An attic ladder hangs from two folding arms when it is open. This is the lower half of an arm, between the ladder's side and the swinging upper half. We need 2,000 a year, the same piece for left and right.

Datum: the pivot on the ladder, a journal 12 in diameter and 6.5 long between a flat steel face and a flange 20 across. The elbow pivot is 323 away. It is a 10 mm shoulder, 7 long between the upper arm and a 16 mm head. The elbow's plane is 48.25 further out from the ladder than the first, and both pivots are parallel.

The link pulls with 700 N at the rated load, and with 1,400 N if one side takes everything. It should not bend visibly when someone leans on it half open. Both pivots are greased at the works.

The pull runs between two planes 48.25 apart, so the link is bent as well as stretched, and thickness matters more than width. The journals leave room for 6 mm with 0.5 to 1 of play. The link is a 25 x 6 strip of S355 with round ends. I estimate 155 MPa at 700 N and 310 at 1,400, against a yield of 355; a load test must confirm it.

The step is spread between 30 and 150 from the ladder pivot. That keeps the slope near 22 degrees, with bends of 12 inside radius, twice the thickness. The first 27 stays flat for the 20 mm flange.

The holes are 12.4 and 10.4, each 0.4 over its journal. A shallow bead, 6 wide at its crest and 1 high, runs along the outer straight part to stiffen it, but only by about 6%: the second moment of area goes from 450 to 478 mm⁴. A turret press punches outline and holes without a special die; then the strip is bent and zinc plated. The bead as drawn cannot be made that way: stock forming tools are meant for sheet of about half this thickness, and 6 mm S355 would need a die of its own in a heavier press. Leave the bead out before the link is made.

The model, in FreeCAD:

```python
"""Lower link."""

import math

import FreeCAD as App
import Part
from FreeCAD import Vector

SHEET, PLAY = 3, 0.5                                 # plates and brackets; end play of a pivot
HALF_W = 185
RUNNING = 0.4
LINK_T = 6
ARM_W = 25
BEAD_W = 6
BEAD_H = 1
CRANK_Y = 243
LINK_L, LINK_BENDS, LINK_BEND_R, LINK_BEAD = 323, (30, 150), 12, (180, 295)
LINK_Y = HALF_W + SHEET + PLAY / 2
LINK_SET = CRANK_Y - PLAY - LINK_T - LINK_Y
ARM_RIVET = dict(head=16, shoulder=10, tail=8, neck=LINK_T + 2 * PLAY)
JOURNAL = 12
LINK_HOLES = [(0, 0, JOURNAL + RUNNING), (LINK_L, 0, ARM_RIVET["shoulder"] + RUNNING)]


def cranked(start, bends, end, thickness, rise):
    """The middle line of a strip that steps up between two bends."""
    return [(start, thickness / 2), (bends[0], thickness / 2), (bends[1], thickness / 2 + rise), (end, thickness / 2 + rise)]


LINK_LINE = cranked(-ARM_W / 2, LINK_BENDS, LINK_L + ARM_W / 2, LINK_T, LINK_SET)


def slot(start, end, width, z):
    """The outline of a round-ended slot along X, from start to end over all."""
    r = width / 2
    a, b = start + r, end - r
    return Part.Wire([
        Part.LineSegment(Vector(a, -r, z), Vector(b, -r, z)).toShape(),
        Part.Arc(Vector(b, -r, z), Vector(end, 0, z), Vector(b, r, z)).toShape(),
        Part.LineSegment(Vector(b, r, z), Vector(a, r, z)).toShape(),
        Part.Arc(Vector(a, r, z), Vector(start, 0, z), Vector(a, -r, z)).toShape(),
    ])


def bent_strip(line, width, thickness, inside):
    """A strip that is bent along a middle line, with spare length at both ends."""
    (x0, z0), (x1, z1), (x2, z2), (x3, z3) = line
    t = thickness / 2
    mitre = t * math.tan(math.atan2(z2 - z1, x2 - x1) / 2)
    lower = [(x0 - thickness, z0 - t), (x1 + mitre, z1 - t), (x2 + mitre, z2 - t), (x3 + thickness, z3 - t)]
    upper = [(x0 - thickness, z0 + t), (x1 - mitre, z1 + t), (x2 - mitre, z2 + t), (x3 + thickness, z3 + t)]

    def corners(shape, *points):
        return [min(shape.Edges, key=lambda e: e.CenterOfMass.distanceToPoint(Vector(x, 0, z)))
                for x, z in points]

    profile = [Vector(x, -width, z) for x, z in lower + upper[::-1]]
    strip = Part.Face(Part.makePolygon(profile + profile[:1])).extrude(Vector(0, 2 * width, 0))
    strip = strip.makeFillet(inside, corners(strip, upper[1], lower[2]))
    return strip.makeFillet(inside + thickness, corners(strip, lower[1], upper[2]))


def cranked_strip(line, width, holes, thickness, inside):
    height = line[-1][1] + thickness
    outline = Part.Face(slot(line[0][0], line[-1][0], width, 0)).extrude(Vector(0, 0, height))
    for x, y, d in holes:
        outline = outline.cut(Part.makeCylinder(d / 2, height, Vector(x, y, 0)))
    return bent_strip(line, width, thickness, inside).common(outline)


def bead(start, end, z):
    """The stiffening bead that is pressed down along an arm from height z."""
    bottom = slot(start, end, BEAD_W, z - BEAD_H)
    top = slot(start - BEAD_H, end + BEAD_H, BEAD_W + 2 * BEAD_H, z)
    return Part.makeLoft([bottom, top], True, True)


result = (
    cranked_strip(LINK_LINE, ARM_W, LINK_HOLES, LINK_T, LINK_BEND_R)
    .fuse(bead(*LINK_BEAD, LINK_SET))
    .cut(bead(*LINK_BEAD, LINK_SET + LINK_T))
    .removeSplitter()
)
Part.show(result)
```
